- Front plate of a suction funnel on a tank cleaning robot. It also carries the tower that holds the screw head.
- Datum: middle plane, and height above the skids' soles. The plate leans back by 6 degrees toward the top.
- Its edges meet end plates 169 mm out, up to a height of 72; then side plates that close in to 41 out at 324; and a throat plate across the top.
- The tower's foot covers it from 210 up, and stays 4 mm inside its other edges.
- A rubber skirt hangs inside on four M6 bolts, 45 and 135 out on each side, 63 high. Lumps of 45 mm must pass once it folds. The rubber is 6 thick, the strip that clamps it reaches down to 50, and at work the soles ride 8 above the floor.
- Loads from the head, about 150 mm ahead and 107 high: 2.3 kN rearward, or 8 kN sideways.
- 20 a year.

Lumps set the lower edge and the neighbours the others. The lip is 52 mm above the soles. The skirt's strip hangs 2 mm lower and the folded rubber takes 6 more, which leaves 44 above the soles. At work these ride 8 above the floor, which makes 52, so a 45 mm lump passes once the skirt gives way; with the skids on the floor it would be 1 mm too big. The edge also leaves 11 mm of plate under the middle of the bolt holes, which are 6.6 mm.

From 338 mm wide at the lip, the plate keeps its width for about 20 mm and then tapers to 81 at the throat, some 274 mm up its face. It is flat all over, so it is one laser-cut blank of 304 with its holes cut in the same run.

It is 6 mm thick, because the tower's load enters here. The tapered edges meet the side plates along their whole length, so that load can leave through long seams. How far the plate flexes under 8 kN sideways is still to be tested.

CAD program (CadQuery, mm):

```python
"""Mouth front, drawn flat: the origin is on its inner face, in the middle plane and 70 above the soles; y runs down the plate, z forward out of the funnel."""

import math
import cadquery as cq

PIPE_Z = 370
PIPE_FRONT = -808
ELBOW_R, ELBOW_ANGLE = 150, 30
NECK_ANGLE, NECK_L, COLLAR_L, THROAT_T = 40, 71, 20, 10
FLANGE_T = 10
MOUTH_S = 169
MOUTH_LIP = 52
INLET_TOP = 24  # above the skids' soles: at work, a rubber skirt under the lip leaves a slot of about the pipe's area, and gives way to lumps
MOUTH_RIDGE, MOUTH_CHIN = (-1018, 90), (-1056, 66)  # corners of the end plate
MOUTH_FRONT, MOUTH_FRONT_T = (-1046, 70), 6  # this plate carries the tower
WING_SLOPE = 0.53
THROAT_FRONT, THROAT_RIDGE = 68, 50
SCRAPER_DROP = 17
SCRAPER_BOLTS = [(y, 22) for y in (-135, -45, 45, 135)]
CLEAR = {6: 6.6, 8: 9, 10: 11, 12: 13.5, 16: 17.5, 20: 21}


def polar(centre, r, angle):
    return centre[0] + r * math.cos(math.radians(angle)), centre[1] + r * math.sin(math.radians(angle))


ELBOW_END = polar((PIPE_FRONT, PIPE_Z - ELBOW_R), ELBOW_R, 90 + ELBOW_ANGLE)
NECK_WAY = polar((0, 0), 1, 180 + NECK_ANGLE)
NECK = cq.Plane(origin=(ELBOW_END[0], 0, ELBOW_END[1]), xDir=(NECK_WAY[1], 0, -NECK_WAY[0]), normal=(NECK_WAY[0], 0, NECK_WAY[1]))  # z runs down the neck, x up and forward
COLLAR_AT = NECK_L + 2 * FLANGE_T


def throat_point(u, s=None):
    """On the throat, u up from its middle; on the far wing unless s is given."""
    p = NECK.toWorldCoords((u, 0, COLLAR_AT + COLLAR_L + THROAT_T))
    return cq.Vector(p.x, MOUTH_S - WING_SLOPE * (p.z - MOUTH_RIDGE[1]) if s is None else s, p.z)


def end_corner(xz, side=1):
    return cq.Vector(xz[0], side * MOUTH_S, xz[1])


def lip_width(p):
    """How far out from the middle plane the wing's lip is, beside a point in that plane."""
    ridge = end_corner(MOUTH_RIDGE)
    normal = (end_corner(MOUTH_CHIN) - ridge).cross(throat_point(THROAT_RIDGE) - ridge)
    return (ridge - p).dot(normal) / normal.y


front_foot = end_corner(MOUTH_FRONT, 0)
front_top = throat_point(THROAT_FRONT, 0)
front_l = (front_top - front_foot).Length


def down_front(z):
    """Where height z is on the front plate, measured down it."""
    return (front_foot.z - z) * front_l / (front_top.z - front_foot.z)


foot_s, top_s = lip_width(front_foot), lip_width(front_top)
lip_y = down_front(MOUTH_LIP)
shoulder_y = -front_l * (foot_s - MOUTH_S) / (foot_s - top_s)  # the end plates stop here and the wings' lips begin
skirt_y = down_front(INLET_TOP + SCRAPER_DROP)

front = (
    cq.Workplane("XY")
    .polyline([
        (-MOUTH_S, lip_y),
        (-MOUTH_S, shoulder_y),
        (-top_s, -front_l),
        (top_s, -front_l),
        (MOUTH_S, shoulder_y),
        (MOUTH_S, lip_y),
    ])
    .close()
    .pushPoints([(y, skirt_y - up) for y, up in SCRAPER_BOLTS])
    .circle(CLEAR[6] / 2)
    .extrude(MOUTH_FRONT_T)
)

result = front
```
